Removable cover over the steering gear and electronics at each end of a flat driverless vehicle. Depths are from the end face, heights from the bulkhead tops it rests on.

- Two bulkheads with M6 threads in their top edges: 330 mm each side of centre, at depths 496 and 1,204 mm.
- Side walls, top edge at -12 mm, from 428 mm off centre, over the first 490 mm of depth. Side decks start at 431 mm.
- Front panel: top at -13 mm, outer face 3 mm proud of the end face.
- The next cover begins at depth 1,512 mm.
- A lifting platform comes down to +14 mm.
- Moving cables rise to -3 mm in the middle.
- Two people take it off by hand; nobody stands on it.
- Annual need: 12.

With 14 mm above and 3 mm below, there is no room for ribs across the middle. The stiffness has to come from the edges. I fold a 15 mm lip down both sides and the front of a 3 mm S235 sheet. The lips also close the 12 mm step, ending level with the side walls' top edges and just over the front panel.

Over the lips the cover is 860 mm wide, 1 mm inside each side deck. It runs from 3 mm proud of the end face, flush with the panel, to 1,510 mm, which leaves 2 mm to the next cover. The rear edge stays flat.

Four 6.6 mm holes match the bulkhead threads. Button-head screws there stand 6.3 mm above the bulkheads, well under the platform. The cover weighs about 31 kg, so two slots of 120 × 35 mm near the rear edge give two people a grip.

CAD program (CadQuery, mm):

```python
"""End cover."""

import math
import cadquery as cq

HALF_L = 2350
BULK_T, CENTRE_Y, AXLE_Y, END_Y = 12, 528, 1140, 1848
SHEET_T = 3
HAND_SLOT = (120, 35)  # two people lift a cover by these
COVER_X, COVER_LIP, COVER_SEAM, COVER_SCREW_X = 430, 15, 840, 330
CLEAR = {3: 3.4, 4: 4.5, 5: 5.5, 6: 6.6, 8: 9, 10: 11, 12: 13.5, 16: 17.5}  # ISO 273
UP = (0, 0, 1)


def both(values):
    """The values and their negatives."""
    return sorted(s * v for v in values for s in (-1, 1))


def fold(a, b, t, length):
    """A flange folded down from the edge a to b of a sheet that lies on z = 0, to the right of that edge.
    length: the straight length below the bend."""
    run = cq.Vector(*b) - cq.Vector(*a)
    out = run.cross(cq.Vector(*UP)).normalized()
    c = math.cos(math.radians(45))
    return (
        cq.Workplane(cq.Plane(origin=(*b, 0), xDir=out, normal=run * -1))
        .moveTo(0, t)
        .threePointArc((2 * t * c, 2 * t * c - t), (2 * t, -t))
        .lineTo(2 * t, -t - length)
        .lineTo(t, -t - length)
        .lineTo(t, -t)
        .threePointArc((t * c, t * c - t), (0, 0))
        .close()
        .extrude(run.Length)
    )


BULKHEAD_MIDS = [y + BULK_T / 2 for y in (CENTRE_Y, AXLE_Y, END_Y)]
END_COVER_SCREWS = [(x, HALF_L - y) for x in both([COVER_SCREW_X]) for y in BULKHEAD_MIDS[1:]]


def cover(y0, y1, screws, grips):
    """A cover with a lip down each side; returns it and the half width of its flat."""
    x = COVER_X - 2 * SHEET_T
    body = (
        cq.Workplane("XY")
        .moveTo(0, (y0 + y1) / 2)
        .rect(2 * x, y1 - y0)
        .pushPoints(screws)
        .circle(CLEAR[6] / 2)
        .pushPoints(grips)
        .slot2D(*HAND_SLOT)
        .extrude(SHEET_T)
    )
    for a, b in (((x, y0), (x, y1)), ((-x, y1), (-x, y0))):
        body = body.union(fold(a, b, SHEET_T, COVER_LIP - 2 * SHEET_T))
    return body, x


def make_end_cover():
    grips = [(x, HALF_L - COVER_SEAM - 100) for x in both([COVER_X / 2])]
    body, x = cover(SHEET_T, HALF_L - COVER_SEAM, END_COVER_SCREWS, grips)
    return body.union(fold((-x, SHEET_T), (x, SHEET_T), SHEET_T, COVER_LIP - 2 * SHEET_T))


result = make_end_cover()
```
